This is the cross-frame 800 mm from the bow of a small plastic boat, 200 a year. It stiffens the hull and ties the side decks down: a pull on a carrying handle puts up to 275 N upward into each side.

Heights from the flat bottom, x from the centreline. The hull's inside is at 4.5 mm on the keel, peaks at about 65 over tunnels at x ±146, dips to about 37 at ±205 and is about 241 mm out at height 180. Seam strips begin 185 mm up. The deck's underside is at roughly 230 between x 170 and 215. All these skins vary by a millimetre or so.

A battery tray bolts to the forward face with M4 at ±48, height 52.5. Bars behind it take M4 at ±148, height 84.5, and need some vertical float. Antenna leads pass at ±87, height 81.4, in grommets for 10 mm holes. Motor leads need a way through, bilge water must run aft, and foam is poured along both sides.

Flat work with many holes at 200 a year suits routed sheet, and ASA bonds to the hull with the same adhesive as the rest. It must not be laser-cut: that melts the edges and gives off hydrogen cyanide. A 4 mm cutter passes every hole, and the 2 mm rounds that it leaves at the feet of the horns do no harm. It is 3 mm thick.

The outline stays 3 mm inside the hull, so a bed of adhesive takes up the variation in the skins. The main top edge stops at about 183 mm, under the seam strips. From there a horn on each side rises to 3 mm below the deck. Its top is 45 mm wide, so 275 N on 45 x 3 mm is 2 MPa in the adhesive.

Amidships the plate is cut down to 60 mm high in an elliptical well 210 mm across, for hands and gear. A notch 30 mm wide at the keel drains the bilge, and a 60 mm hole on each side lets the foam run through.

The motor leads get 16 mm holes at ±74, 50 mm up, well below the antenna leads. The bars' screw holes are upright slots with 3 mm of travel.

CAD program (FreeCAD, mm):

```python
"""Aft frame. With holes for the antenna leads, for the buyer's motor leads below them, and for the screws of the thruster bearers, the bars behind it.

The plate is drawn lying flat: x from the centreline, y up from the hull's flat bottom, its aft face at z = 0 and its forward face at z = 3.
"""

import math
import FreeCAD as App
import Part
from FreeCAD import Vector

LENGTH = 950
HULL_WALL, DECK_WALL = 4.5, 5
SEAM_Z, SEAM_RISE = 181, 1.7  # height at the bow; degrees up toward the stern
STERN_R, TRANSOM_R = 33, 10  # corners at the seam; edge round the bottom
TRANSOM_RAKE = 1.5  # degrees; with the seam's rise it gives the transom 3.2 of draft on its tool
GUNWALE, GUNWALE_DRAFT, BULGE = 9, 3, 13
FILLET, COVE = 6.5, 3.5  # least outside and inside radius of the shells' steps
SEAM_LINE = ((0, 0), (32, 7), (72, 30), (119, 77), (166, 138), (205, 210), (233, 298), (244, 410), (247, 560), (248, 735), (244, 917))
RUNNER = ((0, 58, 107), (15, 61, 105), (37, 76, 98), (70, 109, 85), (106, 158, 71), (142, 222, 56), (174, 305, 42), (197, 410, 30), (210, 555, 21), (212, 732, 17), (204, 917, 15))
ROOF_OUT = ((0, 80, 84), (12, 83, 83), (29, 96, 83), (54, 125, 82), (84, 172, 80), (113, 234, 78), (140, 314, 76), (160, 415, 73), (172, 557, 68), (177, 733, 62), (177, 917, 57))
ROOF_IN = ((0, 103, 64), (9, 106, 64), (21, 118, 66), (39, 145, 71), (62, 188, 76), (84, 246, 80), (99, 323, 81), (108, 420, 78), (112, 559, 71), (114, 734, 63), (114, 917, 57))
CHINE = ((0, 135, 41), (6, 137, 40), (13, 147, 36), (21, 169, 28), (33, 206, 18), (48, 259, 9), (64, 332, 3), (78, 425, 0), (88, 561, 0), (94, 735, 0), (99, 917, 0))
FLAT = ((0, 330, 0), (6, 331, 0), (13, 336, 0), (22, 348, 0), (32, 368, 0), (42, 398, 0), (50, 440, 0), (56, 500, 0), (60, 600, 0), (62, 745, 0), (62, 917, 0))
BLENDS = (0.15, 0.12, 0.72, 0.55, 0.5, 0.72, 0.7, 1)  # where one round of a section hands over to the next, along each leg
NOTCH_X = 148
NOTCH_Z = 70
DECK_HEIGHT = ((163, 235), (225, 241), (325, 245), (440, 245), (710, 239), (841, 237))
SHOULDER = ((0, 55), (70, 30), (135, 24), (290, 32), (400, 30), (485, 15), (700, 13), (950, 12))
PAD_Y, PAD_Z, PAD_D, PAD_FLANK = 132, 239, 110, 50  # the flank in degrees
QUARTER_X, QUARTER_Y, QUARTER_H = 165, 735, 5  # a ridge on each quarter, from the handle recess to the scoop
SWELL_Y, SWELL_H = 875, 3  # the deck rises again toward the transom
FLOOR_Z = 224  # handle recesses and stern scoops
RECESS_FORE, RECESS_AFT, RECESS_RAMP, RECESS_SKEW = 455, 686, 55, 0.25
SCOOP_X, SCOOP_Y, SCOOP_R = 162, 868, 30
GUTTER_W, GUTTER_DEPTH = 3, 5  # outside and under the hatch's edge
HATCH_Y, HATCH_Z, HATCH_FALL = 163, 254, 2.1  # its edge at the nose; degrees down toward the stern
HATCH_LINE = ((0, 0), (49, 12), (92, 57), (120, 117), (141, 209), (148, 326), (150, 459), (150, 551), (145, 612), (130, 648), (100, 669), (53, 677), (0, 678))
COAMING_COVE = 3
M4_HOLE = 4.5
SOCKET_Y = 902
SEAM_GAP = 1  # adhesive between the trimmed edges, where it is faired and polished
FRAME_T = 3
AFT_FRAME_Y = 800
FRAME_GAP = 3
FRAME_DROP, FRAME_WELL_W, FRAME_WELL_Z, LIMBER_W, LIMBER_H = 22, 210, 60, 30, 14
HORN_FOOT, HORN_IN, HORN_OUT, HORN_CAP = 130, 170, 215, 2  # the frames reach up to the deck, before and behind the handles
FOAM_HOLE, FOAM_HOLE_X, FOAM_HOLE_Z, LEAD_HOLE, LEAD_X, LEAD_Z = 60, 170, 135, 16, 74, 50
BEARER_H = 20
SHEET_T = 2
TONGUE_SCREW_X = 48
TONGUE_SCREW_Z = 28
STANDOFF_H = 40
JACK_X = 87
JACK_Z = 14
GROMMET_HOLE = 10
LOCK_T = 0.9
THRUSTER_BEARER_H = 20
THRUSTER_FLOAT = 3
RAKE = math.tan(math.radians(TRANSOM_RAKE))
THRUSTER_BEARER_Z = NOTCH_Z + HULL_WALL + THRUSTER_BEARER_H / 2
TRAY_Z = HULL_WALL + BEARER_H
SHELF_Z = TRAY_Z + SHEET_T + LOCK_T + STANDOFF_H
SEAM = App.Placement(Vector(0, 0, SEAM_Z), App.Rotation(Vector(1, 0, 0), SEAM_RISE))
DECK_RIM = SEAM * App.Placement(Vector(0, 0, SEAM_GAP), App.Rotation())
LID = App.Placement(Vector(0, HATCH_Y, HATCH_Z), App.Rotation(Vector(1, 0, 0), -HATCH_FALL))
UP = Vector(0, 0, 1)


def height_of(plane, y):
    way = plane.Rotation.multVec(Vector(0, 1, 0))
    return plane.Base.z + (y - plane.Base.y) * way.z / way.y


def eased(t):
    t = min(max(t, 0), 1)
    return t * t * (3 - 2 * t)


def tabled(table, y):
    """The table's value at y, with its knuckles faired out."""
    def straight(y):
        y = min(max(y, table[0][0]), table[-1][0])
        return next(p + (q - p) * (y - a) / (b - a) for (a, p), (b, q) in zip(table, table[1:]) if y <= b)

    return sum(straight(y + d) * (50 - abs(d)) for d in range(-45, 50, 5)) / 500


def lower(a, b, blend):
    """The lower of two skins, with the edge between them rounded."""
    return min(a, b) - max(blend - abs(a - b), 0) ** 2 / (4 * blend)


def ogee(distance, rise, first, second):
    """The share of a step that is done at this distance from its edge: a round of radius first, then one of radius second."""
    run = math.sqrt(2 * (abs(rise) + 1) * (first + second))
    t, turn = min(max(distance / run, 0), 1), first / (first + second)
    return t * t / turn if t < turn else 1 - (1 - t) ** 2 / (1 - turn)


def arc_at(start, corner, end, t):
    weight = math.cos((corner - start).getAngle(end - corner) / 2)
    a, b, c = (1 - t) ** 2, 2 * weight * t * (1 - t), t * t
    return (start * a + corner * b + end * c) / (a + b + c)


def curve(points, ways=None):
    """A cubic spline through the points; ways: its unit tangents at both ends."""
    spline = Part.BSplineCurve()
    if not ways:
        spline.interpolate(Points=points)
        return spline
    spans = [(b - a).Length for a, b in zip(points, points[1:])]
    slopes = [ways[0], *((c - a) / (g + h) for a, c, g, h in zip(points, points[2:], spans, spans[1:])), ways[1]]
    # Even out the curvature at the inner points
    for _ in range(50):
        for i in range(1, len(points) - 1):
            g, h = spans[i - 1], spans[i]
            pull = (points[i] - points[i - 1]) * (3 * h / g) + (points[i + 1] - points[i]) * (3 * g / h)
            slopes[i] = (pull - slopes[i - 1] * h - slopes[i + 1] * g) / (2 * (g + h))
    poles, knots = [points[0]], [0.0]
    for i, span in enumerate(spans):
        poles += [points[i] + slopes[i] * (span / 3), points[i + 1] - slopes[i + 1] * (span / 3)]
        knots.append(knots[-1] + span)
    poles.append(points[-1])
    spline.buildFromPolesMultsKnots(poles, [4, *[2] * (len(spans) - 1), 4], knots, False, 3)
    return spline


def spaced(curves, count):
    """Points at even lengths along a chain of curves, count steps in all."""
    lengths = [c.length() for c in curves]
    points = []
    for k in range(count + 1):
        rest, i = sum(lengths) * k / count, 0
        while i < len(curves) - 1 and rest > lengths[i]:
            rest -= lengths[i]
            i += 1
        points.append(curves[i].value(curves[i].parameterAtDistance(rest, curves[i].FirstParameter)))
    return points


def faired(line, steps):
    """Points on a fair curve through one line of the table of offsets, steps of them to a station."""
    points = [Vector(-p[0], *p[1:]) for p in line[:0:-1]] + [Vector(*p) for p in line]
    batten = Part.BSplineCurve()
    batten.interpolate(Points=points, Parameters=[float(k) for k in range(len(points))])
    return [batten.value(len(line) - 1 + k / steps) for k in range((len(line) - 1) * steps + 1)]


def mirrored(sections):
    return [[Vector(-p.x, p.y, p.z) for p in row] for row in sections]


def inside_of(sections, wall):
    """The sections one wall further in."""
    def tangent(a, p, b):
        u, v = p - a, b - p
        return u * v.dot(v) + v * u.dot(u) if u.Length and v.Length else u + v

    rows = [*mirrored(sections[1:2]), *sections, *(mirrored(sections[-2:-1]) if abs(sections[-1][0].x) < 0.01 else sections[-1:])]
    moved = []
    for before, row, after in zip(rows, rows[1:], rows[2:]):
        along = [tangent(a, p, b) for a, p, b in zip(row[:1] + row, row, row[1:] + row[-1:])]
        moved.append([p + t.cross(tangent(a, p, b)).normalize() * wall for a, p, b, t in zip(before, row, after, along)])
    return moved


def trimmed(row, rim, spread=1):
    """The section from where it meets the plane rim, with its first points spread anew."""
    normal = rim.Rotation.multVec(UP)
    depths = [(p - rim.Base).dot(normal) for p in row]
    k = next(k for k in range(1, len(row)) if depths[k] * depths[-1] > 0)
    start = k - depths[k] / (depths[k] - depths[k - 1])
    places = [start + (spread - start) * j / spread for j in range(spread)]
    return [row[int(u)] + (row[int(u) + 1] - row[int(u)]) * (u - int(u)) if u > 0 else row[0] + (row[1] - row[0]) * u for u in places] + row[spread:]


def seam_outline():
    """The port half of the seam, seen from above."""
    side = faired(SEAM_LINE, 5)
    x = side[-1].x - STERN_R
    corner = Part.ArcOfCircle(Part.Circle(Vector(x, LENGTH - STERN_R, 0), UP, STERN_R), 0, math.pi / 2)
    return [curve(side, [Vector(1, 0, 0), Vector(0, 1, 0)]), corner, Part.LineSegment(Vector(x, LENGTH, 0), Vector(0, LENGTH, 0))]


def hatch_outline():
    """The port half of the hatch's edge."""
    return curve([LID.multVec(Vector(*p)) for p in HATCH_LINE], [Vector(1, 0, 0), Vector(-1, 0, 0)])


def hull_sections():
    """From the gunwale over the runner and through the tunnel to the flat, at each station."""
    sections = []
    seam_line = faired(SEAM_LINE, 12)
    for k, (seam, runner, roof_out, roof_in, chine, flat) in enumerate(zip(seam_line, *(faired(line, 12) for line in (RUNNER, ROOF_OUT, ROOF_IN, CHINE, FLAT)))):
        out = (seam_line[min(k + 1, len(seam_line) - 1)] - seam_line[k - 1]).cross(UP).normalize() if k else Vector(0, -1, 0)
        seam, rising = seam + UP * height_of(SEAM, seam.y), UP + out * math.tan(math.radians(GUNWALE_DRAFT))
        gunwale = seam - rising * GUNWALE
        bilge = (gunwale + runner) / 2 + out * (BULGE * eased(seam.y / 500))
        forefoot = Vector((chine.x + flat.x) / 2, (chine.y + flat.y) / 2, 0)
        corners = [seam, gunwale, bilge, runner, roof_out, roof_in, chine, forefoot, flat]
        joints = [a + (b - a) * share for a, b, share in zip(corners, corners[1:], BLENDS)]
        rounds = [arc_at(a, corner, b, t / 7) for a, corner, b in zip(joints, corners[1:], joints[1:]) for t in range(7)]
        sections.append([seam, *rounds, flat])
    # The last sections leave room for the transom's edge, wide at the seam and tight round the bottom.
    last, start = sections[-1], SEAM_LINE[-2][1]
    radii = [TRANSOM_R + (STERN_R - TRANSOM_R) * eased((p.z - 50) / 150) * (p.x > RUNNER[-1][0]) for p in last]
    sections = [[p + Vector(0, (STERN_R - r) * max(p.y - start, 0) / (LENGTH - STERN_R - start), 0) for p, r in zip(row, radii)] for row in sections]
    return [[p - Vector(0, RAKE * (height_of(SEAM, p.y) - p.z) * eased((p.y - start) / (LENGTH - STERN_R - start)), 0) for p in row] for row in sections]


def hull_rows(wall):
    """The hull's sections one wall further in, up to the seam."""
    rows = [[*row[:-1], Vector(row[-1].x, row[-1].y, wall)] for row in inside_of(hull_sections(), -wall)]
    return [trimmed(row, SEAM) for row in rows]


def deck_height(x, y, crown, outside):
    """The crown's height with the deck's features worked in; outside: how far from the hatch's edge."""
    # Bow pad
    pad = lower(PAD_Z, PAD_Z - (math.hypot(x, y - PAD_Y) - PAD_D / 2) * math.tan(math.radians(PAD_FLANK)), 5)
    z = -lower(-crown, -pad, 2)
    # Gutter round the hatch
    gutter = lower(z, height_of(LID, y) - GUTTER_DEPTH, 3)
    z = gutter + (z - gutter) * ogee(outside - GUTTER_W, z - gutter, COVE, FILLET + 2)
    # Handle recess: a step forward, a ramp aft
    floor, skew = lower(z, FLOOR_Z, 6), outside * RECESS_SKEW
    z = floor + (z - floor) * max(ogee(RECESS_FORE - skew - y, 20, COVE, FILLET + 2), eased((y - RECESS_AFT - skew) / RECESS_RAMP))
    # Stern scoop
    floor = lower(z, FLOOR_Z, 6)
    beyond = math.hypot(max(SCOOP_X + SCOOP_R - x, 0), max(SCOOP_Y + SCOOP_R - y, 0)) - SCOOP_R
    return floor + (z - floor) * ogee(beyond, 12, 2 * COVE, 2 * FILLET)


def deck_sections(count=300, steps=52):
    """From the seam over the shoulder and the gutter to the foot of the coaming."""
    sections, hatch = [], hatch_outline()
    hatch_edge, hatch_length, lid_normal = hatch.toShape(), hatch.length(), LID.Rotation.multVec(UP)
    seams, lips = spaced(seam_outline(), count), [(p.x, p.y) for p in spaced([hatch], 600)]
    facing = [(4 * k, min(range(601), key=lambda i: math.dist(lips[i], (p.x, p.y))) / 600) for k, p in list(enumerate(seams))[::6]]
    facing = [(-a, -b) for a, b in facing[2:0:-1]] + facing + [(8 * count - a, 2 - b) for a, b in facing[-2:-4:-1]]
    for k, seam in enumerate(seams):
        seam_z = height_of(SEAM, seam.y)
        along = min(max(0.8 * tabled(facing, 4 * k) + 0.2 * k / count, 0), 1)
        u = hatch.parameterAtDistance(along * hatch_length, hatch.FirstParameter)
        lip, inward = hatch.value(u), lid_normal.cross(hatch_edge.tangentAt(u))
        width = math.hypot(lip.x - seam.x, lip.y - seam.y)
        way = Vector(lip.x - seam.x, lip.y - seam.y, 0) / width
        rise, shoulder = tabled(DECK_HEIGHT, lip.y) - seam_z, tabled(SHOULDER, seam.y)
        row = []
        for t in (j / steps for j in range(steps + 1)):
            d = (width - COAMING_COVE) * (0.6 * eased(t) + 0.2 * t * (1 + t))
            x, y = seam.x + way.x * d, seam.y + way.y * d
            swell = QUARTER_H * eased((x - QUARTER_X) / 40) * eased((y - QUARTER_Y) / 50) * eased((SOCKET_Y - y) / 40) + SWELL_H * eased((y - SWELL_Y) / 45)
            row.append(Vector(x, y, deck_height(x, y, seam_z + (rise + swell) * d / (d + shoulder) * (width + shoulder) / width, (width - d) * way.dot(inward))))
        sections.append(row)
    return sections


def deck_rows(wall):
    return [trimmed(row, DECK_RIM, 20) for row in inside_of(deck_sections(), wall)]


def station(rows, y):
    """Where a skin's lines cross the plane at y."""
    def crossing(line):
        return next(a + (b - a) * ((y - a.y) / (b.y - a.y)) for a, b in zip(line, line[1:]) if a.y <= y < b.y)

    return [crossing(column) for column in zip(*rows)]


def frame_top(y):
    """Just under the seam strips."""
    return height_of(SEAM, y) - FRAME_DROP


def hull_room(y, gap, top):
    """The port edge of the hull's room at a station, below a height and less a gap all round, drawn flat."""
    cuts = [Vector(p.x, p.z, 0) for p in station(hull_rows(HULL_WALL), y)]
    line = spaced([curve(cuts), Part.LineSegment(cuts[-1], Vector(0, cuts[-1].y, 0))], 120)
    port = [p + (after - before).cross(UP).normalize() * gap for before, p, after in zip(line, line[1:], line[2:])]
    port = [p for p in port if p.x > 2 and min((p - q).Length for q in line) > gap - 0.05]
    port = port[next(k for k, p in enumerate(port) if p.y < top - 1) - 1 :]
    level = App.Placement(Vector(0, top, 0), App.Rotation(Vector(1, 0, 0), 90))
    port = [*trimmed(port, level), Vector(0, line[-1].y + gap, 0)]
    return curve(port, [(port[1] - port[0]).normalize(), Vector(-1, 0, 0)])


def frame_plan(y, gap):
    return hull_room(y + FRAME_T / 2, gap, frame_top(y))


def horn_top(y, gap):
    """A line so far under the deck, over the port horn of a frame."""
    rows = deck_rows(DECK_WALL)
    lines = [station(rows, y - HORN_CAP), station(rows, y + FRAME_T + HORN_CAP)]

    def height(x, line):
        return next(a.z + (b.z - a.z) * (x - a.x) / (b.x - a.x) for a, b in zip(line, line[1:]) if b.x <= x < a.x)

    xs = [HORN_IN + (HORN_OUT - HORN_IN) * k / 5 for k in range(6)]
    return [Vector(x, min(height(x, line) for line in lines) - gap, 0) for x in xs]


def limber_hole():
    hole = Part.makeBox(LIMBER_W, LIMBER_H, FRAME_T, Vector(-LIMBER_W / 2, HULL_WALL + 1, 0))
    return hole.makeFillet(5, [e for e in hole.Edges if e.BoundBox.ZLength > FRAME_T / 2])


def round_holes(places):
    """Port and starboard, for each x, z and diameter."""
    return [Part.makeCylinder(d / 2, FRAME_T, Vector(side * x, z, 0)) for x, z, d in places for side in (1, -1)]


def upright_slot(x, y):
    r, h = M4_HOLE / 2, THRUSTER_FLOAT / 2
    a, b = Vector(x + r, y + h, 0), Vector(x - r, y + h, 0)
    c, d = Vector(x - r, y - h, 0), Vector(x + r, y - h, 0)
    sides = [
        Part.Arc(a, Vector(x, y + h + r, 0), b),
        Part.LineSegment(b, c),
        Part.Arc(c, Vector(x, y - h - r, 0), d),
        Part.LineSegment(d, a),
    ]
    return Part.Face(Part.Wire([side.toShape() for side in sides])).extrude(Vector(0, 0, FRAME_T))


def frame(y):
    """Cut down amidships, with a horn up to each side deck, a limber hole for the bilge, and holes through which the foam runs."""
    top, horn, batten = frame_top(y), horn_top(y, FRAME_GAP), frame_plan(y, FRAME_GAP)
    first, length = batten.FirstParameter, batten.length()
    ends = [first, *(batten.parameterAtDistance(length * k / 5, first) for k in range(1, 5)), batten.LastParameter]
    turn = math.asin((top - FRAME_WELL_Z - 100) / 100)
    well = Part.ArcOfEllipse(Part.Ellipse(Vector(0, FRAME_WELL_Z + 100, 0), FRAME_WELL_W / 2, 100), math.pi - turn, 2 * math.pi + turn)
    half = [
        *Part.makePolygon([Vector(FRAME_WELL_W / 2 * math.cos(turn), top, 0), Vector(HORN_FOOT, top, 0), horn[0]]).Edges,
        curve(horn).toShape(),
        *Part.makePolygon([horn[-1], Vector(HORN_OUT, top, 0), batten.value(first)]).Edges,
        *(batten.toShape(a, b) for a, b in zip(ends, ends[1:])),
    ]
    other = [edge.mirror(Vector(0, 0, 0), Vector(1, 0, 0)) for edge in reversed(half)]
    plate = Part.Face(Part.Wire([*half, *other, well.toShape()])).extrude(Vector(0, 0, FRAME_T))
    holes = round_holes(((FOAM_HOLE_X, FOAM_HOLE_Z, FOAM_HOLE), (TONGUE_SCREW_X, TRAY_Z + TONGUE_SCREW_Z, M4_HOLE)))
    return plate.cut([limber_hole(), *holes])


plate = frame(AFT_FRAME_Y)
holes = round_holes(((JACK_X, SHELF_Z + JACK_Z, GROMMET_HOLE), (LEAD_X, LEAD_Z, LEAD_HOLE)))
slots = [upright_slot(x, THRUSTER_BEARER_Z) for x in (NOTCH_X, -NOTCH_X)]

result = plate.cut([*holes, *slots])
Part.show(result)
```
